This is the bottom of a built-in oven's casing, between two side sheets 548.8 mm apart, and it joins them to the front plate, rear plate, back cover and feet. Measured from the middle of its front edge, its fixings are: front plate and trim at 170 mm each side, 18 mm up; sides at 33.5 and 489.5 mm back, 9 mm up; back cover at 523 mm back, 120 mm each side, 9 mm up; and the rear plate's flange at 455 mm back, 180 mm each side, screwed from below. The door hinges' 3 mm plates lie against the sides over the front 140 mm, from 16.5 mm up. Feet 32 mm square, with 2 mm walls and a 3 mm locating peg 10 mm behind their screw, sit 261 mm each side at 21 and 502 mm back; the front pair may take 520 N when someone leans on the open door, and the space behind the rear plate needs air from below.

Everything meets this part at right angles, so a shallow folded pan does the job. It is 0.8 mm galvanised DX51D, blanked and pierced in one stroke and then folded; the zinc saves a coat.

Flanges on the sides and back are 16 mm high; those on the sides end 0.5 mm below the hinge plates. The front one is 26 mm, because its screws sit 18 mm up, where one screw takes trim and front plate together.

A 4.2 mm tapping screw finds hardly any thread in 0.8 mm sheet. Its twelve holes are therefore drawn into collars, which give 2.1 mm. The rear plate's two screws only pass through, in 4.8 mm holes.

The feet sit 13 mm inside the side folds, so their outer walls stand close under the upright flanges and the sheet between hardly bends. Four 3.3 mm holes take their pegs. Fourteen slots of 40 x 5 mm behind the rear plate let the air in.

The model, in CadQuery:

```python
"""Base. The origin is the middle of its underside, 261.5 mm behind the front edge.

FACE_Y, REAR_Y and BACK_Y count from the face of the door's glass, 44 mm before the front edge.
"""

import math

import cadquery as cq

HANDS = (1, -1)
SHEET = 0.8
FLANGE = 16
CLEAR, PILOT, COLLAR_H = 4.8, 3.2, 1.3  # holes for 4.2 tapping screws
FOOT_X = 261
PEG_D, PEG_OUT = 3, 10
FACE_Y = 44
REAR_Y = 490
BACK_Y = 567
BODY_X = 274.4
BODY_Y = (FACE_Y + BACK_Y) / 2
HALF_Y = (BACK_Y - FACE_Y) / 2

FEET = [(s * FOOT_X, y - BODY_Y) for s in HANDS for y in (FACE_Y + 21, BACK_Y - 21)]
RIM = FLANGE - 7
TO_BASE = [(s * 170, 18) for s in HANDS]
UNDER_REAR = [(s * 180, REAR_Y + RIM - BODY_Y) for s in HANDS]
SIDE_LOW = [(s * 228, RIM) for s in HANDS]
BACK_LOW = [(s * 120, RIM) for s in HANDS]


def collars(part, plane, origin, points, way=1):
    """Drawn holes for the tapping screws that reach the piece."""
    places = cq.Workplane(plane, origin=origin).pushPoints(points)
    depth = way * (SHEET + COLLAR_H)
    return part.union(places.circle((PILOT + SHEET) / 2).extrude(depth)).cut(places.circle(PILOT / 2).extrude(depth))


def flange(edge, length, high, t, angle):
    """A fold of the sheet at the given distance from its middle, turned about the middle to its side."""
    r = 2 * t
    c = math.sqrt(0.5)
    return (
        cq.Workplane("XZ", origin=(edge, 0, 0))
        .moveTo(0, 0)
        .threePointArc((r * c, r - r * c), (r, r))
        .lineTo(r, high)
        .lineTo(r - t, high)
        .lineTo(r - t, r)
        .threePointArc((t * c, r - t * c), (0, t))
        .close()
        .extrude(length / 2, both=True)
        .rotate((0, 0, 0), (0, 0, 1), angle)
    )


def pan(w, h, t, south, east, north, west, south_span):
    """A sheet of w x h outside, with flanges of the given heights."""
    x, y = w / 2 - 2 * t, h / 2 - 2 * t
    return (
        cq.Workplane("XY")
        .box(2 * x, 2 * y, t, centered=(True, True, False))
        .union(flange(y, south_span, south, t, -90))
        .union(flange(x, 2 * y - 4, east, t, 0))
        .union(flange(y, 2 * x - 4, north, t, 90))
        .union(flange(x, 2 * y - 4, west, t, 180))
    )


part = pan(2 * BODY_X, BACK_Y - FACE_Y, SHEET, 26, FLANGE, FLANGE, FLANGE, south_span=460)

part = collars(part, "XZ", (0, -HALF_Y, 0), TO_BASE, -1)
for s in HANDS:
    part = collars(part, "YZ", (s * BODY_X, 0, 0), SIDE_LOW, -s)
part = collars(part, "XZ", (0, HALF_Y, 0), BACK_LOW)
part = collars(part, "XY", (0, 0, 0), FEET)

part = part.cut(cq.Workplane("XY").pushPoints(UNDER_REAR).circle(CLEAR / 2).extrude(1))
pegs = [(x, y + PEG_OUT) for x, y in FEET]
part = part.cut(cq.Workplane("XY").pushPoints(pegs).circle((PEG_D + 0.3) / 2).extrude(1))

vents = cq.Workplane("XY", origin=(0, 225, 0)).rarray(20, 1, 14, 1).slot2D(40, 5, 90).extrude(1)
part = part.cut(vents)

result = part
```
